Closing the outboard side of a delivery cart's wheel, this part carries the wheel's outer bearing and turns with the hub. Measured outboard from the tyre's middle plane, the hub offers a 60 mm bore that ends in a flat face at 19 mm, with four M4 threads on an 80 mm circle inside a recess of 114 mm; the bearing, 35 mm outside and 10 mm wide, covers 14 to 24 mm, its outer ring turns under a standing load of up to 600 N, and the standing axle ends flush with it at 24 mm. The cart's frame leaves 37 mm outboard of that plane, floors are wiped and dusty, the motor inside warms the wheel to about 50 degrees C, and 300 are needed a year.

The bearing must sit true to the hub, so spigot and bearing seat are turned from aluminium bar in one chucking. The spigot is 59.96 mm, an easy fit in the hub's bore, and the flange lands on the face at 19 mm.

The outer ring turns against the load and would creep in a loose seat. The bore is therefore 34.98 mm, to N7. Over a 30 degree rise aluminium outgrows the steel ring by about 0.012 mm, which takes most of that press, so the ring also gets retaining compound.

Behind the bearing a 29 mm relief, 1.5 mm deep, keeps the axle's end and the inner ring free. The front stays closed, 3.5 mm thick, against dust and water.

The flange is 100 mm across and ends 29 mm outboard, 8 mm inside the frame's limit. Countersunk screws and a 3 mm chamfer leave nothing to catch.

The model, in CadQuery:

```python
"""Hub cap. Carries the outer bearing."""

import cadquery as cq

CAP_D = 100
DISH_Z = 19
CAP_Z = 29
CAP_SPIGOT = 60
OUTER_BEARING, OUTER_BEARING_Z = (17, 35, 10, 22.8), 14  # 6003: bore, outside, width, inner ring
CAP_PCD = 80
CAP_SCREWS = 4
CAP_PLAY = 0.04
LEAD_IN = 0.5
BEARING_PRESS = 0.02
CAP_BORE = OUTER_BEARING[1] - BEARING_PRESS
CLEAR = {3: 3.4, 4: 4.5, 5: 5.5, 6: 6.6, 8: 9, 10: 11}
SINK = 2.24  # an ISO 10642 head, in diameters


def turned(profile):
    """A round piece from its half section, as (radius, z)."""
    return cq.Workplane("XZ").polyline(profile).close().revolve(360, (0, 0), (0, 1))


CAP_SEAT_Z = OUTER_BEARING_Z + OUTER_BEARING[2]
CAP_FIT = (CAP_SPIGOT - CAP_PLAY) / 2
CAP_OUTSIDE = [(CAP_FIT - LEAD_IN, OUTER_BEARING_Z), (CAP_FIT, OUTER_BEARING_Z + LEAD_IN), (CAP_FIT, DISH_Z), (CAP_D / 2, DISH_Z), (CAP_D / 2, CAP_Z - 3), (CAP_D / 2 - 3, CAP_Z)]
CAP_INSIDE = [(CAP_BORE / 2 + LEAD_IN, OUTER_BEARING_Z), (CAP_BORE / 2, OUTER_BEARING_Z + LEAD_IN), (CAP_BORE / 2, CAP_SEAT_Z),
              (OUTER_BEARING[1] / 2 - 3, CAP_SEAT_Z), (OUTER_BEARING[1] / 2 - 3, CAP_SEAT_Z + 1.5), (0, CAP_SEAT_Z + 1.5)]

cap = (
    turned(CAP_OUTSIDE + [(0, CAP_Z)] + CAP_INSIDE[::-1])
    .copyWorkplane(cq.Workplane("XY", origin=(0, 0, CAP_Z)))
    .polarArray(CAP_PCD / 2, 45, 360, CAP_SCREWS)
    .cskHole(CLEAR[4], 4 * SINK, 90)
)

result = cap
```
